Power supply and controller board stand upright in a narrow tower. They need a common carrier that also earths what is fixed to it.

From the deck's front left corner (x right, y back, z up):
- The deck has 4.5 mm holes at x 48, y 230/400/580, reached from below only.
- The rear panel's inner face is at y 601, with 4.5 mm holes at x 21, z 30/260, reached from behind.
- The supply, 215 x 115 x 30 mm, has M4 threads at y 242.5/392.5, z 65/115.
- The board, 160 x 244 mm, is screwed at y 445.5/580.5, z 25/138/259, and at y 580.5, z 88/198. Its back lies at x 42.
- A sheet barrier is riveted on at y 449, z 39/57.
- An M4 earth stud sits at y 560, z 130.

The tower's inside runs from x 12 to 138 and up to z 376. In it lie the cover's bar (x 12 to 24, y 180 to 590, up to z 12), the pump (back to y 198), the X motor on its bracket (from x 58, y 458 to 548, z 172 to 238) and, on the rear panel from y 571 on, the fan (from x 42, above z 289) and the mains filter and inlet (from x 81). The parts on the carrier weigh at most 1.5 kg. Yearly need: 150.

One upright sheet with the supply and board side by side on its right face uses the tower's height and leaves its width for plugs and air. It is 2 mm 5052 aluminium, laser-cut and folded twice; 1.5 kg asks for no more.

The sheet's left face is at x 32. A 24 mm foot folds to the right along the deck, and a 20 mm ear folds to the left against the rear panel. Held along two edges at right angles, the sheet can't sway.

Deck and panel screws can only be driven from outside, so foot and ear carry self-clinching M4 nuts in 5.4 mm holes. Eight clinched standoffs, 10 mm long from the left face, bring the board's back to x 42.

The sheet stays bare. Supply, barrier and panel then touch metal to metal, and the stud passes the earth on. Holes for nuts, standoffs and stud are drilled in a jig, because clinching needs a true size.

CAD program (CadQuery, mm):

```python
"""Chassis."""

import math

import cadquery as cq

DOWN, LEFT, RIGHT, BACK = (0, 0, -1), (-1, 0, 0), (1, 0, 0), (0, 1, 0)
CLEAR = {3: 3.4, 4: 4.5, 5: 5.5, 6: 6.6}
CLINCH_HOLE, STANDOFF_HOLE = 5.4, 4.2  # for M4 self-clinching nuts and M3 standoffs
RIVET_HOLE = 3.1


def grid(us, vs):
    return [(u, v) for u in us for v in vs]


def shifted(points, du, dv):
    return [(u + du, v + dv) for u, v in points]


PANEL_Y = 601
SHEET_T = 2
PANEL_CHASSIS_HOLES = grid((21,), (30, 260))
CHASSIS_EARTH_AT = (560, 130)
BARRIER_RIVETS = grid((449,), (39, 57))
CHASSIS_X, CHASSIS_Y, CHASSIS_H, CHASSIS_FOOT, CHASSIS_EAR = 32, 205, 280, 24, 20
CHASSIS_FOOT_HOLES = grid((48,), (230, 400, 580))
SUPPLY_AT, SUPPLY_HOLES = (317.5, 90), grid((-75, 75), (-25, 25))
BOARD_AT = (440.5, 20)
BOARD_HOLES = grid((5, 140), (5, 118, 239)) + grid((140,), (68, 178))


def flange(a, b, out, up, height, t, r):
    """A leg folded up from the sheet's edge a-b (on its outer skin)."""
    plane = cq.Plane(origin=a, xDir=out, normal=cq.Vector(out).cross(cq.Vector(up)))
    run = cq.Vector(b) - cq.Vector(a)
    s = math.sqrt(0.5)
    return (
        cq.Workplane(plane)
        .moveTo(0, 0)
        .threePointArc(((r + t) * s, (r + t) * (1 - s)), (r + t, r + t))
        .lineTo(r + t, height)
        .lineTo(r, height)
        .lineTo(r, r + t)
        .threePointArc((r * s, r + t - r * s), (0, t))
        .close()
        .extrude(run.dot(plane.zDir))
    )


t, x, rear = SHEET_T, CHASSIS_X, PANEL_Y - 2 * SHEET_T

part = (
    cq.Workplane("XY")
    .box(t, rear - CHASSIS_Y, CHASSIS_H - 2 * t, centered=False)
    .translate((x, CHASSIS_Y, 2 * t))
    .union(flange((x, CHASSIS_Y, 2 * t), (x, rear - 6, 2 * t), DOWN, RIGHT, CHASSIS_FOOT, t, t))
    .union(flange((x + t, rear, 10), (x + t, rear, CHASSIS_H), BACK, LEFT, CHASSIS_EAR, t, t))
)


def hole(part, plane, origin, points, d):
    """Holes through the sheet whose skin lies on the plane."""
    return part.copyWorkplane(cq.Workplane(plane, origin=origin)).pushPoints(points).circle(d / 2).cutBlind(t)


part = hole(part, "YZ", (x, 0, 0), shifted(SUPPLY_HOLES, *SUPPLY_AT), CLEAR[4])
part = hole(part, "YZ", (x, 0, 0), shifted(BOARD_HOLES, *BOARD_AT), STANDOFF_HOLE)
part = hole(part, "XY", (0, 0, 0), CHASSIS_FOOT_HOLES, CLINCH_HOLE)
part = hole(part, "XZ", (0, PANEL_Y, 0), PANEL_CHASSIS_HOLES, CLINCH_HOLE)
part = hole(part, "YZ", (x, 0, 0), BARRIER_RIVETS, RIVET_HOLE)
part = hole(part, "YZ", (x, 0, 0), [CHASSIS_EARTH_AT], 4)

result = part
```
